- 12,000 a year: joins a servo's two horns to the next limb piece of a walking robot.
- Datum: the joint axis; x toward the next piece, in mm.
- Horn faces are 53 apart. Each 20 mm horn has four 2 mm screws on a 14 mm circle, one on x; the drive horn has a central M3 screw with a 5.6 head.
- Between the horns, the 20 wide servo reaches 10 past the axis at its short end (lead grommet to 14) and 30 at its long end. That end must swing 122° each way from pointing away from the next piece; at the ankle, where a 23 wide bracket holds the servo, 118° is enough.
- Four M2 screws on a 14 mm circle at 45° hold the next piece flat; heads or nuts, 1.6 high, lie on this side; with nuts, the screws' ends stand 3 off the web. At the shoulder that piece is another drive horn.
- Cable ties, 1.8 wide, pass through the joined faces, 14 from their middle along the joint axis.
- Loads: 1.7 N m about the axis; 17 N of weight with 0.6 N m sideways.
- Painted; indoor use.

At 12,000 a year a progressive die pays, so the yoke is stamped and folded from 1 mm aluminium 5052-H32 in one tool.

It is a U with cheeks 53.4 mm apart inside, which leaves 0.2 mm at each horn for paint. The cheeks are 23 mm wide with round ends. Each horn screw takes 1,700 / (4 × 7) = 61 N at stall.

The outside of the web lies 24 mm from the axis. Its bolt heads then reach in to 21.4 mm, but where the nuts lie on this side the screws' ends reach in to 20 mm. The servo's short corners sweep 14.1 mm, so about 6 mm is left for the lead.

The sideways moment tries to bend the web. A 4.5 mm lip along each edge raises its stiffness from 1.9 to about 35 mm⁴. Taller lips would cost swing: at this height the servo's side meets them at about 123°, just past the 122° asked, and the ankle's 23 mm bracket at about 119°, just past its 118°.

8 mm holes in the cheeks and the web admit a horn's centre screw, and two small holes in the web take cable ties.

The part in CadQuery (millimetres):

```python
"""Yoke."""

import math
import cadquery as cq

SHEET = 1
BEND_R = 1
FOLD = BEND_R + SHEET  # from the outside of a square bend to where the flat begins
CORNER_R = 1
M2_CLEAR = 2.2
HORN_R = 7
HORN_FACE = 26.5
HORN_HOLES = [(HORN_R, 0), (0, HORN_R), (-HORN_R, 0), (0, -HORN_R)]
BRACKET_W = 23
EDGE = BRACKET_W / 2
YOKE_REACH = 24
PLAY = 0.2  # on each side of a servo, for paint and bending; the bracket's screws draw it shut
YOKE_FORK = HORN_FACE + PLAY
LIP = 4.5
EYE_D = 8
BOLT = HORN_R * math.sin(math.radians(45))
WEB_BOLTS = [(u * BOLT, v * BOLT) for u in (-1, 1) for v in (-1, 1)]
TIE_HOLE = 14


def channel(plane, back, half, width):
    """A bent channel, the outside of its web at x = YOKE_REACH and its legs running back to x = back."""
    x = YOKE_REACH - FOLD
    return (
        cq.Workplane(plane)
        .moveTo(back, half)
        .lineTo(x, half)
        .tangentArcPoint((FOLD, -FOLD))
        .lineTo(YOKE_REACH, FOLD - half)
        .tangentArcPoint((-FOLD, -FOLD))
        .lineTo(back, -half)
        .lineTo(back, SHEET - half)
        .lineTo(x, SHEET - half)
        .tangentArcPoint((BEND_R, BEND_R))
        .lineTo(YOKE_REACH - SHEET, half - FOLD)
        .tangentArcPoint((-BEND_R, BEND_R))
        .lineTo(back, half - SHEET)
        .close()
        .extrude(width / 2, both=True)
    )


def lipped_web():
    """The web with its two lips and the bends to its cheeks."""
    lips = channel("XY", YOKE_REACH - LIP, EDGE, 2 * (YOKE_FORK - BEND_R))
    lips = lips.edges("|Y").edges("<X").fillet(CORNER_R / 2)
    return lips.union(channel("XZ", 0, YOKE_FORK + SHEET, 2 * (EDGE - FOLD)))


def round_cheek(z):
    """A cheek with a round end, its underside at z."""
    return (
        cq.Workplane("XY", origin=(0, 0, z))
        .moveTo(0, EDGE)
        .lineTo(YOKE_REACH - FOLD, EDGE)
        .lineTo(YOKE_REACH - FOLD, -EDGE)
        .lineTo(0, -EDGE)
        .threePointArc((-EDGE, 0), (0, EDGE))
        .close()
        .extrude(SHEET)
    )


def holes(plane, spots, depth, both=False):
    """Cutters for an eye at the origin and screw holes at the spots."""
    return (
        cq.Workplane(plane)
        .circle(EYE_D / 2)
        .pushPoints(spots)
        .circle(M2_CLEAR / 2)
        .extrude(depth, both=both)
    )


def make_yoke():
    return (
        lipped_web()
        .union(round_cheek(YOKE_FORK))
        .union(round_cheek(-YOKE_FORK - SHEET))
        .cut(holes("YZ", [*WEB_BOLTS, (0, TIE_HOLE), (0, -TIE_HOLE)], YOKE_REACH + 1))
        .cut(holes("XY", HORN_HOLES, YOKE_FORK + 2 * SHEET, both=True))
    )


result = make_yoke()
```
